- Inner half of a gear case that is also the swinging arm of a robot vacuum's left wheel; 100,000 a year, in dust and hair.
- Datum: motor axis at the motor's face; x forward, y down, z outward, mm.
- Motor: 24.4 diameter, behind z 0; pilot 6.2, M3 holes at y ±8.5.
- Pivot: fixed 28.7 bore, z -3.9 to -0.9; the arm swings 25° down.
- Gear pins, 2 mm: x -15 and -30. Axle bush 8 x 8: x -51.6, from z 1.
- Gears: 24.7 diameter on the pins; 34.7 on the axle, from z 11.4.
- Cover: meets at z 12; holes at (-9, ±18.2), (-67.8, ±16.2).
- Spring: 6.1 N rearward at (-1, -37.5, 10.5).
- Wheel: 7.6 N upward at z 29.5; peak torque 0.45 N m.
- Upper stop: 20.2 above the axle, z 10.5 to 13.5.
- Lower stop: fixed edge at (-14.3, -23.5), z 8.3 to 12.7, which the rear edge of the spring's lug meets at 25° down.
- Wheel-drop switch: plunger's free tip at x -14.8, y -24.7 to -27.6, z 10.5; at 25° down the lug's rear edge has pressed it 1.4 toward the rear.
- Sills met at an angle reach the inboard side under the axle first.

Making the gear case the arm saves a separate lever and keeps hair out of the gears. It is moulded in ABS with 2.1 mm walls, and the core forms the whole inside.

A barrel round the motor, about 28.3 mm across where it bears, turns in the 28.7 mm bore, so the motor itself sits on the pivot. The two gear pins press into 1.97 mm holes and the bush into a 7.91 mm seat, all in this one half, which fixes the gear centres relative to each other. A raised rim inside the joint lines up the cover.

The big axle gear begins only at z 11.4. Inboard of z 8.6 the case can therefore shrink round the axle from a radius of 20.2 to 9.5 mm, which gives a slanting sill room to pass.

The spring pulls on a 3 mm thick lug. Where it leaves the case it is 9.5 mm deep and carries 6.1 N x 23 mm = 140 N mm, about 3 MPa. That is low enough for ABS under constant load.

The model, in build123d:

```python
"""Left arm case."""

import math
from functools import cache
from build123d import *

def polar(radius, angle, about=(0, 0)):
    return (about[0] + radius * math.cos(math.radians(angle)), about[1] + radius * math.sin(math.radians(angle)))


def pairs(*spots):
    """Each spot, then its twin at the opposite y."""
    return [(x, side * y) for x, y in spots for side in SIDES]


SIDES = (1, -1)  # signs of y
DRAFT, RIB_DRAFT = 1, 0.6
THIN_BLEND = 1
RIB_BLEND = 0.7
BIG_CLEAR = 3.3
SMALL_PILOT = 1.75
PIN_PRESS = 1.97
PINION = 12
FINE, COARSE = 0.5, 0.8  # modules
WHEEL_GEAR, AXLE_GEAR = 48, 42
GEAR_1, GEAR_2 = (-k * FINE * (PINION + WHEEL_GEAR) / 2 for k in (1, 2))
AXLE_AT = GEAR_2 - COARSE * (PINION + AXLE_GEAR) / 2
PIVOT_X = 42
ARM_NOSE = 14.6
ARM_TAIL = 20.2
ARM_WALL = 2.1
ARM_SPLIT = 12
ARM_STEP, ARM_WAIST, ARM_END = 8.6, 15.6, 9.5  # inboard of the axle gear the case is slim, to clear a sill that is met at an angle
ARM_EARS = pairs((-9, 18.2), polar(22.9, 135, (AXLE_AT, 0)))
BARREL_D = 28.4
LUG_BACK = 3
LUG_T = 3
LUG_HOLE = 37.5
BUSH_D, BUSH_L, BUSH_Z = 8, 8, (1, 17.6)  # ISO 2795 5 x 8 x 8
WHEEL_MOTOR_D = 24.4
MOTOR_SCREW_PITCH = 17
HOOK_X = PIVOT_X - 1
EYELET_D = 2.4


def discs(d, *spots):
    with BuildSketch() as s:
        with Locations(*(spots or [(0, 0)])):
            Circle(d / 2)
    return s.sketch


def outline(points, r=0):
    with BuildSketch() as s:
        with BuildLine():
            Polyline(*points, close=True)
        make_face()
        if r:
            fillet(s.vertices(), r)
    return s.sketch


def belt(*circles):
    """The outline of a band drawn counter-clockwise round circles, each (centre, radius)."""
    leave = [math.degrees(math.atan2(b[1] - a[1], b[0] - a[0]) - math.acos((r - q) / math.dist(a, b))) for (a, r), (b, q) in zip(circles, circles[1:] + circles[:1])]
    with BuildSketch() as s:
        with BuildLine():
            for k, (centre, r) in enumerate(circles):
                after, q = circles[(k + 1) % len(circles)]
                CenterArc(centre, r, leave[k - 1], (leave[k] - leave[k - 1]) % 360)
                Line(polar(r, leave[k], centre), polar(q, leave[k], after))
        make_face()
    return s.sketch


def link(a, b, width):
    return belt((a, width / 2), (b, width / 2))


def tapered(sketches, z0, z1, draft=DRAFT, on=Plane.XY, r0=0, r1=0):
    """Solids extruded from z0 to z1, whose sides lean in by the draft on the way; r0 and r1 round the edges of those two ends."""
    base, solids = on.offset(z0), []
    way = base.z_dir * math.copysign(1, z1 - z0)
    for sketch in sketches if isinstance(sketches, list) else [sketches]:
        for face in sketch.faces():
            solid = Solid.extrude(base.location * face, way * abs(z1 - z0))
            sides = [f for f in solid.faces() if abs(f.normal_at().dot(way)) < 0.5]
            solid = solid.draft(sides, Plane(base.origin, z_dir=way), draft) if draft else solid
            for r, end in ((r0, 0), (r1, -1)):
                if r:
                    solid = solid.fillet(r, solid.faces().sort_by(Axis(base.origin, way))[end].edges())
            solids.append(solid)
    return solids


def blend(radius):
    """Rounds the corners in which the last feature meets the piece."""
    fillet(edges(Select.NEW), radius)


def pad(sketches, z0, z1, draft=DRAFT, on=Plane.XY, r0=0, r1=0, root=0):
    add(tapered(sketches, z0, z1, draft, on, r0, r1))
    if root:
        blend(root)


def pocket(sketches, z0, z1, draft=DRAFT, on=Plane.XY, r0=0, r1=0):
    add(tapered(sketches, z0, z1, draft, on, r0, r1), mode=Mode.SUBTRACT)


def seat(sketch, floor, mouth, on=Plane.XY, grip=2.9):
    """A hole that grips: straight over the last of its depth, and drafted from there to its mouth."""
    straight = floor + math.copysign(grip, mouth - floor)
    add(tapered(sketch, floor, straight, 0, on) + tapered(sketch, straight, mouth, -DRAFT, on), mode=Mode.SUBTRACT)


def turned(points, rounds=(), arc=360):
    """A solid of revolution about Z from (radius, z) points, centred on +X; rounds: (index, radius)."""
    with BuildPart() as p:
        with BuildSketch(Plane.XZ.rotated((0, 0, -arc / 2))) as s:
            add(outline(points))
            for k, r in rounds:
                fillet(s.vertices().sort_by_distance((*points[k], 0))[0], r)
        revolve(axis=Axis.Z, revolution_arc=arc)
    return p.part


def mirrored(part, about=Plane.XZ):
    with BuildPart() as p:
        add(mirror(part, about, mode=Mode.PRIVATE))
    return p.part


def arm_outline(grow=0):
    return belt(((0, 0), ARM_NOSE + grow), ((AXLE_AT, 0), ARM_TAIL + grow))


def arm_waist(grow=0):
    middle = ((GEAR_2, 0), ARM_WAIST + grow)
    return belt(((0, 0), ARM_NOSE + grow), middle, ((AXLE_AT, 0), ARM_END + grow), middle)


def arm_ears():
    return [link(at, (at[0] + (3 if at[0] < AXLE_AT else 0), at[1] * 0.75), 5.4) for at in ARM_EARS]


GEAR_PLANES = ((3, 6.5), (7.2, 10.7), (11.4, 17.4))
GEAR_PINS = (0.9, 2.9)  # where the two 2 x 18 pins begin
MOTOR_SCREWS = pairs((0, MOTOR_SCREW_PITCH / 2))


@cache
def make_arm_case_right():
    axle = (AXLE_AT, 0)
    with BuildPart() as p:
        pad(arm_outline(), ARM_SPLIT, 0)
        with BuildPart(mode=Mode.SUBTRACT):
            pad(arm_outline(5), ARM_STEP, -1, 0)
            pocket(arm_waist(), ARM_SPLIT, 0, r1=THIN_BLEND + 2)
            blend(THIN_BLEND)
        pad(discs(BARREL_D + 0.1), 3, -7)
        pad(arm_ears(), ARM_SPLIT, ARM_SPLIT - 6)
        pad(outline([(-LUG_BACK, 10), (7, 10), (3.4, LUG_HOLE + 3.4), (-LUG_BACK, LUG_HOLE + 3.4)], 2), ARM_SPLIT, ARM_SPLIT - LUG_T, 0)
        pad(arm_outline(-1.1), ARM_SPLIT, ARM_SPLIT + 1.2, 3)  # register for the cover
        pocket(arm_outline(-ARM_WALL), ARM_SPLIT + 1.2, ARM_STEP + 2, r1=THIN_BLEND)
        pocket(arm_waist(-ARM_WALL), ARM_SPLIT + 1.2, 2, r1=THIN_BLEND)
        pocket(discs(WHEEL_MOTOR_D + 0.3), 0, -8, -DRAFT, r0=RIB_BLEND)
        pad(discs(5, (GEAR_1, 0)), 1, GEAR_PLANES[0][0] - 0.2, 0)
        pad(discs(4.4, (GEAR_2, 0)), 1, GEAR_PLANES[1][0] - 0.2, root=0.5)
        pad(discs(BUSH_D + 3.8, axle), 1, BUSH_Z[0] + BUSH_L)
        seat(discs(BUSH_D - 0.09, axle), BUSH_Z[0], ARM_SPLIT, grip=4.5)
        add(Pos(*axle, BUSH_Z[0] + BUSH_L - 0.4) * turned([(0, 0), (BUSH_D / 2 - 0.1, 0), (BUSH_D / 2 + 0.4, 0.5), (0, 0.5)]), mode=Mode.SUBTRACT)
        for x, z in zip((GEAR_1, GEAR_2), GEAR_PINS):
            seat(discs(PIN_PRESS, (x, 0)), z, ARM_SPLIT)
        pocket([discs(6.3), discs(BIG_CLEAR, *MOTOR_SCREWS)], -1, 3, 0)
        pocket([discs(SMALL_PILOT + 0.08, *ARM_EARS), discs(EYELET_D, (HOOK_X - PIVOT_X + EYELET_D / 2, LUG_HOLE))], ARM_SPLIT + 2, 0, RIB_DRAFT)
    return p.part


@cache
def make_arm_case_left():
    return mirrored(make_arm_case_right())


result = make_arm_case_left()
```
